Two cast bosses with M6 threads, 56 mm apart, stand on the outer side of a robot's lower arm. Design the piece that fixes a bought cable clip to them. Taking the midpoint between the bosses as datum, a 22 mm conduit runs parallel to the line of the bosses, 24 mm to one side. The clip has a 16 mm wide foot and one M6 screw, 22 mm from the conduit's centre. Between the bosses the casting lies at least 10 mm back, but nobody can reach a loose nut there. Allow 50 N in any direction at the conduit as the arm whips. The air is damp and oily. Yearly need: 2,000.

A flat piece is enough, so I laser-cut it from 3 mm DC01 and paint it. It is a T: a bar 20 mm wide and 74 mm long over the two bosses, and a tongue that reaches 34 mm out, under the conduit.

A 50 N push square to the plate at the conduit twists the bar's two arms, each 20 × 3 mm, with 50 × 24/2 = 600 N·mm, or about 11 MPa. It also bends the bar between its two screws, with at most 50 × 56/4 = 700 N·mm, or 23 MPa on the same section. Together that makes about 30 MPa, and DC01 yields at 140 MPa or more.

The clip's screw falls 2 mm from the bar's centre line. A self-clinching M6 nut is pressed into an 8.7 mm hole there, so the clip can be changed from outside with one key. The two 6.6 mm holes take the screws into the bosses. All corners are rounded, since the conduit passes close to them.

The model, in CadQuery:

```python
"""Clamp plate."""

import cadquery as cq

METRIC = {6: 6.6}
CLINCH = {6: 8.7}
CLAMP_SPAN = 56
CLAMP_SHEET = 3
CLAMP_BOLTS = [(0, -CLAMP_SPAN / 2), (0, CLAMP_SPAN / 2)]
CLAMP_CLIP = (2, 0)
CLAMP_PLATE = [
    (34, 10),
    (14, 14),
    (10, CLAMP_SPAN / 2 + 9),
    (-10, CLAMP_SPAN / 2 + 9),
    (-10, -CLAMP_SPAN / 2 - 9),
    (10, -CLAMP_SPAN / 2 - 9),
    (14, -14),
    (34, -10),
]

plate = cq.Workplane("XY").polyline(CLAMP_PLATE).close().extrude(CLAMP_SHEET)
plate = plate.edges("|Z").filter(lambda e: abs(e.Center().x - 14) < 0.01).fillet(6)
plate = plate.edges("|Z").filter(lambda e: e.Center().x > 33.99).fillet(3)
plate = (
    plate.edges("|Z")
    .filter(lambda e: abs(e.Center().y) > CLAMP_SPAN / 2 + 8.99)
    .fillet(7)
)

# Holes for the screws
plate = (
    plate.faces(">Z")
    .workplane(origin=(0, 0, 0))
    .pushPoints(CLAMP_BOLTS)
    .hole(METRIC[6])
)

# Hole for the self-clinching nut
plate = (
    plate.faces(">Z")
    .workplane(origin=(0, 0, 0))
    .pushPoints([CLAMP_CLIP])
    .hole(CLINCH[6])
)

result = plate
```
